Design the service door in the side of a driverless warehouse truck. A technician opens it by hand to reach the battery; it swings 180°. Measure from the hinge line and from the opening's mid-height.

- Opening: 494 wide and 614 high, starting 13 mm from the hinge line, in a flat steel wall. The door lies on the wall's outer face.
- Two bought hinges, 216 above and below the middle. Their moving leaves stand 3 mm off the wall and take M5 screws with nuts, 21 from the hinge line and 24 above and below each hinge's middle. The knuckles reach 5 mm from the line.
- Quarter-turn lock at 455: a 22 mm barrel 38 above the middle, and two M4 screws 10 and 50 below it.
- Indoors, dry. No load but hands.
- 80 a year.

Since the door rests on the wall all round, the wall stiffens it and it needs no folded rim. It can stay a flat laser-cut sheet of DC01. The hinge leaves stand 3 mm off the wall, so 3 mm sheet fills that space exactly and the leaves lie flat on it. It weighs about 7.6 kg, which two hinges carry easily.

The sheet measures 510 x 630 and laps the opening by 8 mm on every side. Its hinge edge starts 5 mm from the hinge line, just clear of the knuckles.

All holes are cut in the same pass: four of 5.5 mm for the hinge screws, one of 23 mm for the lock's barrel and two of 4.5 mm for its screws. The corners are rounded to 3 mm for the hands that open it.

CAD program (build123d, mm):

```python
"""Door. About the hinge line, with +y outward from the side wall."""

import math
from build123d import *

PASS = {3: 3.4, 4: 4.5, 5: 5.5, 6: 6.6, 8: 9, 10: 11, 12: 13.5, 16: 17.5, 20: 22}


def grid(us, vs):
    return [(u, v) for u in us for v in vs]


def both(size, middle=0):
    return (middle - size, middle + size)


SKIN = 3
DOOR_X = 650
DOOR_W = 510
DOOR_H = 630
HINGE_X = 645
HINGE_Z = both(216)
HINGE_REACH, HINGE_SCREWS = 21, both(24)
LATCH_X = 1100
LOCK_Z = 38
LATCH_SCREWS = (-10, -50)
WAY = {"X": Vector(1, 0, 0), "Y": Vector(0, 1, 0), "Z": Vector(0, 0, 1)}
CUT = Mode.SUBTRACT


def point(axis, at, level):
    return Vector({"X": (level, *at), "Y": (at[0], level, at[1]), "Z": (*at, level)}[axis])


def outline(axis, corners, level=0):
    """A face through corners (u, v); a third number rounds that corner."""
    spots, runs = [point(axis, c[:2], level) for c in corners], []
    for k, corner in enumerate(corners):
        here = spots[k]
        if len(corner) < 3 or not corner[2]:
            runs.append([here])
            continue
        back, on = (spots[k - 1] - here).normalized(), (spots[(k + 1) % len(spots)] - here).normalized()
        half = math.acos(back.dot(on)) / 2
        tangent, rise = corner[2] / math.tan(half), corner[2] / math.sin(half) - corner[2]
        runs.append([here + back * tangent, here + (back + on).normalized() * rise, here + on * tangent])
    edges = []
    for run, following in zip(runs, runs[1:] + runs[:1]):
        if len(run) == 3:
            edges.append(Edge.make_three_point_arc(*run))
        if (following[0] - run[-1]).length > 1e-6:
            edges.append(Edge.make_line(run[-1], following[0]))
    return Face(Wire(edges))


def prism(axis, corners, start, end, mode=Mode.ADD):
    extrude(outline(axis, corners, start), amount=end - start, dir=WAY[axis], mode=mode)


def rectangle(us, vs, radius=0):
    return [(us[0], vs[0], radius), (us[1], vs[0], radius), (us[1], vs[1], radius), (us[0], vs[1], radius)]


def boss(axis, diameter, start, end, at=((0, 0),), mode=Mode.ADD):
    with Locations(*[Plane(point(axis, p, (start + end) / 2), z_dir=WAY[axis]).location for p in at]):
        Cylinder(diameter / 2, abs(end - start), mode=mode)


def hole(axis, diameter, start, end, at=((0, 0),)):
    boss(axis, diameter, start, end, at, CUT)


with BuildPart() as door:
    prism("Y", rectangle((DOOR_X - HINGE_X, DOOR_X + DOOR_W - HINGE_X), both(DOOR_H / 2), 3), 0, SKIN)
    hole("Y", PASS[5], 0, SKIN, [(HINGE_REACH, z + dz) for z in HINGE_Z for dz in HINGE_SCREWS])
    hole("Y", 23, 0, SKIN, [(LATCH_X - HINGE_X, LOCK_Z)])
    hole("Y", PASS[4], 0, SKIN, grid([LATCH_X - HINGE_X], LATCH_SCREWS))

result = door.part
```
